The lowest cover of a warehouse robot's right half closes the body between floor and upper covers and comes off sideways for service. Seen from above, the body is 722 x 527 mm, with end faces 240 wide, corner faces at 30 degrees to them and corners rounded by 35. From the floor up: 28 stays clear, and the upper covers begin at 115.5, where the welded chassis needs a 1.5 gap. The end panels reach lower, to 94.3 in front over 78 each side of the middle, and to 90.3 behind over 71; from there their sides slope out to 96.3 each side of the middle at 115.1. Rubber bumpers wrap both ends up to 47.5, running out between 171 and 193 from the centre. A charging opening, 94 x 36, is centred 71 high in the rear. Trolleys knock it now and then. Two feet, screwed to the chassis's floor plate, and a clip near each end, which slides sideways behind a post, hold the cover; they are parts of their own, spot-welded inside it. Production is 400 a year.

The band is about 1.1 m long when unrolled, which would need a large and costly mould. In sheet it needs none: 1.9 mm DC01, laser-cut flat with all its notches, then rolled at four corners to the body's 35 radius and painted.

It ends at the middle of each end face, so it can be pulled off sideways. A closed hoop could be neither bent on a brake nor removed that way. Each end stops 0.75 short of the middle. The left half's designer is asked for the same 0.75, so that the gap is 1.5 there too. If both stopped only 0.05 short, that would leave 0.1, which paint and the scatter of the bends use up, so the halves would butt.

The upper edge is 114 high, and the notches under the end panels keep the same 1.5 gap. Below, the edge is at 28 along the side and steps up to 48 over the bumpers.

At the rear the charging opening leaves a strip only 5 high above the bumper. It is the weak spot. The bumper stands 9 proud just below and takes most knocks, but the strip must be handled with care off the robot.

The part in FreeCAD (millimetres):

```python
"""Right skirt."""

from math import radians, tan

import FreeCAD as App
import Part
from FreeCAD import Vector

COVER_T = 1.9
WALL = 3
SEAM = 0.5
SKIRT_SEAM = 1.5  # the skirt is fixed to the chassis's floor plate and the upper covers hang from the chassis's top: this seam takes up the weldment's scatter
SIDES = (-1, 1)  # front, rear
HALF_L, HALF_W, END_HALF, CORNER_ANGLE, CORNER_R = 361, 263.5, 120, 30, 35
CLEARANCE = 28
SKIRT_TOP = 115
DECK_TOP = 211
PANEL_HALF = 96.5
FRONT_CHIN, REAR_CHIN = (78, 94), (71, 90)  # half width and height of an end panel's lower edge
EDGE_TOP = 47.5
EDGE_FOOT = 171
EDGE_HEAD = 193
DOCK_MOUTH = (94, 36)
DOCK_Z = 71


def both_ways(half):
    """An outline that is symmetric about its second axis, from its right half."""
    return [*half, *[(-x, y) for x, y in reversed(half)]]


def shape(points):
    """A polygon as a face."""
    return Part.Face(Part.makePolygon([*points, points[0]]))


def octagon(height, inset=0):
    """The body's plan, raised from the skirt's lower edge."""
    lean = radians(CORNER_ANGLE)
    end = END_HALF - inset * tan(lean / 2)
    side = HALF_L - inset - (HALF_W - inset - end) * tan(lean)
    outline = both_ways([(side, inset - HALF_W), (HALF_L - inset, -end), (HALF_L - inset, end), (side, HALF_W - inset)])
    body = shape([Vector(x, y, CLEARANCE) for x, y in outline]).extrude(Vector(0, 0, height))
    corners = [e for e in body.Edges if abs(e.Vertexes[0].Z - e.Vertexes[-1].Z) > height / 2]
    return body.makeFillet(CORNER_R - inset, corners)


def chin(size, play, x):
    """An end panel's face."""
    half, low = size
    outline = both_ways([(half + play / 2, low - play), (PANEL_HALF + play, SKIRT_TOP - play / 2), (PANEL_HALF + play, DECK_TOP + 1)])
    return shape([Vector(x, y, z) for y, z in outline])


def make_left_skirt():
    """The band is parted at the middle of each end, as a brake can't close a hoop"""
    height = SKIRT_TOP + SEAM - SKIRT_SEAM - CLEARANCE
    skirt = octagon(height).cut(octagon(height, COVER_T))
    # the halves keep the same seam between them
    skirt = skirt.cut(Part.makeBox(4 * HALF_L, 2 * HALF_W + SKIRT_SEAM / 2, height + 2, Vector(-2 * HALF_L, -SKIRT_SEAM / 2, CLEARANCE - 1)))

    for e in SIDES:  # room for the bumpers
        notch = [(EDGE_FOOT - 1, CLEARANCE), (EDGE_HEAD - SEAM, EDGE_TOP + SEAM), (2 * HALF_L, EDGE_TOP + SEAM), (2 * HALF_L, CLEARANCE)]
        skirt = skirt.cut(shape([Vector(e * x, 0, z) for x, z in notch]).extrude(Vector(0, -HALF_W - 1, 0)))

    skirt = skirt.cut(chin(REAR_CHIN, SKIRT_SEAM - SEAM / 2, HALF_L).extrude(Vector(-WALL, 0, 0)))
    dock_low = DOCK_Z - DOCK_MOUTH[1] / 2
    skirt = skirt.cut(Part.makeBox(WALL, DOCK_MOUTH[0], SKIRT_TOP - dock_low, Vector(HALF_L - WALL, -DOCK_MOUTH[0] / 2, dock_low)))
    skirt = skirt.cut(chin(FRONT_CHIN, SKIRT_SEAM - SEAM / 2, -HALF_L).extrude(Vector(WALL, 0, 0)))
    return skirt.removeSplitter()


result = make_left_skirt().mirror(Vector(0, 0, 0), Vector(0, 1, 0))
Part.show(result)
```
